Each pole of a small 24 V terminal needs a conductor between the supply wire and the fan's lead; at three per unit that is 150,000 a year. It must also take the clamping forces, so that the plastic housing does not creep.

The chamber is 6.2 mm wide, 9.1 mm high and 19 mm long, open at the front. A steel leaf spring, 5 mm wide, lies on the conductor's floor and pushes one leg up at each end. Supply wires of 0.5 to 2.5 mm² come in at the rear, 0.4 mm left of the middle, and are pressed upward with up to 33 N. A plunger, 1.1 mm wide, comes down on the rear leg 2.4 mm right of the middle. Between the two, 1.3 mm right of the middle, a guide wall 0.8 mm thick hangs from the chamber's roof down to the rear leg. At the front, leads of 0.3 to 0.75 mm² enter 1.25 mm to either side of the middle, with their tops 7.5 mm above the conductor's underside. Current: 6 A at most.

The spring pushes up at both ends, so the bar is a channel lying on its side: floor, one wall, and two lips that the wires are pinched against. The force closes on itself within the brass.

It is stamped from 0.6 mm brass C260, folded with 0.5 mm inner radii, and tinned. Outside it measures 18.8 x 6 x 8.9 mm. The rear lip is only 3.7 mm wide, which leaves a lane for the plunger and clears the guide wall by 0.2 mm. The front lip covers the full 6 mm, because a lead may lie on either side, and it sits 0.8 mm lower to meet the thin leads. A relief parts the two heights.

With 33 N at 2 mm from the wall, spread over 5 mm of lip, the stress is 6 x 33 x 2 / (5 x 0.6²) = 220 MPa, which hard strip bears. The front lip has the longer arm: a lead on the right lies 3.65 mm from the wall, and there 33 N would make 6 x 33 x 3.65 / (5 x 0.6²) = 400 MPa, close to hard strip's yield of about 430 MPa. The spring's front leg must therefore press with less than 33 N. The smallest section, at the relief, is about 7 mm²; 6 A makes 0.9 A/mm².

The model, in CadQuery:

```python
"""Current bar. A channel that takes its spring's whole force, so that the plastic bears none. The rear lip leaves a lane
for the plunger."""

import cadquery as cq

BAR_XS = (-9.7, 9.1)
BAR_W = 6
BAR_H = 8.9
BAR_T = 0.6
BAR_R = 0.5
LIP_W, LIP_XS, LIP_DROP, RELIEF_Z = 3.7, (0.7, 1.4), 0.8, 6.5
LIP_TOPS = (BAR_H, BAR_H - LIP_DROP)


def channel(start, end, height, lip):
    back = BAR_W / 2
    inner = back - BAR_T
    bend = BAR_R + BAR_T
    return (
        cq.Workplane("YZ", origin=(start, 0, 0))
        .moveTo(back - lip, height)
        .lineTo(back - bend, height)
        .tangentArcPoint((back, height - bend), relative=False)
        .lineTo(back, bend)
        .tangentArcPoint((back - bend, 0), relative=False)
        .lineTo(-back, 0)
        .lineTo(-back, BAR_T)
        .lineTo(back - bend, BAR_T)
        .tangentArcPoint((inner, bend), relative=False)
        .lineTo(inner, height - bend)
        .tangentArcPoint((back - bend, height - BAR_T), relative=False)
        .lineTo(back - lip, height - BAR_T)
        .close()
        .extrude(end - start)
    )


bar = channel(BAR_XS[0], LIP_XS[0], LIP_TOPS[0], LIP_W).union(
    channel(LIP_XS[0], BAR_XS[1], LIP_TOPS[1], BAR_W)
)

# relief between the lips
relief = cq.Workplane("XY", origin=(sum(LIP_XS) / 2, 0, RELIEF_Z)).box(
    LIP_XS[1] - LIP_XS[0], BAR_W, BAR_H, centered=(True, True, False)
)

result = bar.cut(relief)
```
